- Terminal block for live, neutral and earth on a power supply's board.
- Datum: board face under the middle screw; x towards the wires, z up. Poles at y = 0, ±7.5.
- Contacts, soldered to the board: leg 3.4 × 0.8 mm, 5.5 high, at x = −4.2, with a 0.2 mm barbed tooth on each edge; bar's top at z = 8.65.
- Cages hang on the bars: 5.6 × 4.15 mm, top rising to z = 13.85, held against 0.5 N·m.
- Both enter from below; M2.5 screws from above, and stay in. Heads ∅4 × 1.6 mm sit at z = 15.15; a 3.5 mm blade pushes with 100 N.
- Wires to 2.5 mm² enter a 4 × 5 mm cap window, centred on z = 6.5, and the cage, 2.55 mm wide inside, at z = 4.3–7.85.
- Cap's inside: x = 4.5, leaning back 16° above z = 13.8; roof z = 18.2.
- 50 °C; flame-retardant; 100,000 a year.

Three clamps need insulation, guidance and something solid to push against. PA6 V0 is flame-retardant, and tough enough for pressed-in contacts and snapped-in screws. I injection-mould it with the pockets open below, drafted 0.5°.

- Each pocket is 4.3 mm wide at its top, so the 4.15 mm cage can't turn. At worst its walls take 0.5 N·m / 5.6 mm = 89 N.
- Slots of 3.34 mm grip the 3.4 mm legs, and the teeth, 3.8 mm across, bite 0.23 mm a side into the nylon, so the soldered contacts hold the housing down even when the press fit relaxes.
- A shelf under each screw head takes the blade's push: 100 / (π/4 × (4² − 2.8²)) = 16 MPa in bearing.
- Two nibs, 3.75 mm apart, keep the head in and let the 3.5 mm blade through. They catch only 0.12 mm a side, because deeper ones would not strip from the mould.
- A funnel narrows from 4 × 5 mm to the cage's mouth.
- Hollows 1.4 mm wide core the two webs between poles, which would otherwise be about 3 mm thick and sink.

The model, in CadQuery:

```python
"""Mains housing."""

import math
import cadquery as cq

draft = 0.5
play, slack = 0.2, 0.3  # clearance a side, and over a whole size
slope = math.tan(math.radians(draft))
mains_pitch = 7.5
mains_ys = [(1 - k) * mains_pitch for k in range(3)]
mains_hollows = [mains_pitch / 2, -mains_pitch / 2]
housing_end, housing_h, housing_back, housing_front = 3.5, 17.9, 5.6, 4.4
back_z, shoulder_z, roof_front, roof_back, web_hollow = 9, 13.6, 2.5, 2.9, 1.4
entry_w, entry_h, entry_z, funnel_l = 4, 5, 6.5, 0.9
cage_l = 5.6
cage_w = 4.15
cage_t = 0.8
cage_z = 4.3
opening = 3.5
lap = 0.05
mouth_w = cage_w - 2 * cage_t
contact_t = 0.8
contact_r = 0.8
bar_w = 2.2
leg_w = 3.4
leg_h = 5.5
leg_grip = 0.06
leg_x = -cage_l / 2 - play - contact_r - contact_t / 2
cage_h, cage_roof = opening + contact_t + 2 * lap, 2 * cage_t + lap
screw_d = 2.5
screw_l = 6.5
screw_head_h = 1.6
access_d, nib_gap, nib_r = 4.15, 3.75, 0.4  # for the ISO 2380 blade 0.6 x 3.5
screw_z = cage_z + cage_h - lap
pocket_h = screw_z + opening + cage_roof + slack


def pocket(points, length, width, height):
    """Drafted pockets, length x width at their roofs and wider below."""
    spread = 2 * height * slope
    return (
        cq.Workplane("XY")
        .pushPoints(points)
        .rect(length + spread, width + spread)
        .extrude(height, taper=draft)
    )


def housing_room(ys, hollows):
    """The pockets for cages and contacts, open below."""
    bar_l = contact_t / 2 - leg_x
    cages = pocket([(0, y) for y in ys], cage_l + slack, cage_w + slack / 2, pocket_h)
    webs = pocket([(0, y) for y in hollows], cage_l + slack, web_hollow, pocket_h)
    bars = pocket([(-bar_l / 2, y) for y in ys], bar_l, bar_w, screw_z)
    legs = (
        cq.Workplane("XY")
        .pushPoints([(leg_x, y) for y in ys])
        .rect(contact_t, leg_w - leg_grip)
        .extrude(leg_h)
    )
    return cages.union(webs).union(bars).union(legs)


ys = mains_ys
hollows = mains_hollows

wide = ys[0] - ys[-1] + 2 * housing_end
sections = [
    cq.Workplane("XY", origin=((front - back) / 2, 0, z))
    .rect(front + back, wide - 2 * z * slope)
    .val()
    for z, front, back in (
        (0, housing_front, housing_back),
        (back_z, housing_front - play / 2, housing_back - play / 2),
        (shoulder_z, housing_front - play, housing_front),
        (housing_h, roof_front, roof_back),
    )
]
housing = cq.Workplane(obj=cq.Solid.makeLoft(sections, True))
housing = housing.cut(housing_room(ys, hollows))

# Each screw's head snaps past two nibs onto a shelf, which takes the screwdriver's push
screws = [(0, y) for y in ys]
access = (
    cq.Workplane("XY", origin=(0, 0, screw_z + screw_l))
    .pushPoints(screws)
    .circle(access_d / 2)
    .extrude(housing_h)
)
holes = cq.Workplane("XY").pushPoints(screws).circle((screw_d + slack) / 2).extrude(housing_h)
housing = housing.cut(access).cut(holes)
for y in ys:
    nibs = (
        cq.Workplane("XZ", origin=(0, y, screw_z + screw_l + screw_head_h + nib_r))
        .rarray(nib_gap + 2 * nib_r, 1, 2, 1)
        .circle(nib_r)
        .extrude(mouth_w / 2, both=True)
    )
    housing = housing.union(nibs)

# A funnel leads to each mouth, which is open from the cage's floor to the bar
mouth = (cage_z + opening / 2, mouth_w, opening + slack)
for y in ys:
    sections = [
        cq.Workplane("YZ", origin=(x, y, z)).rect(w, h).val()
        for x, (z, w, h) in (
            (cage_l / 2, mouth),
            (housing_front - funnel_l, mouth),
            (housing_front, (entry_z, entry_w, entry_h)),
        )
    ]
    housing = housing.cut(cq.Workplane(obj=cq.Solid.makeLoft(sections, True)))

result = housing
```
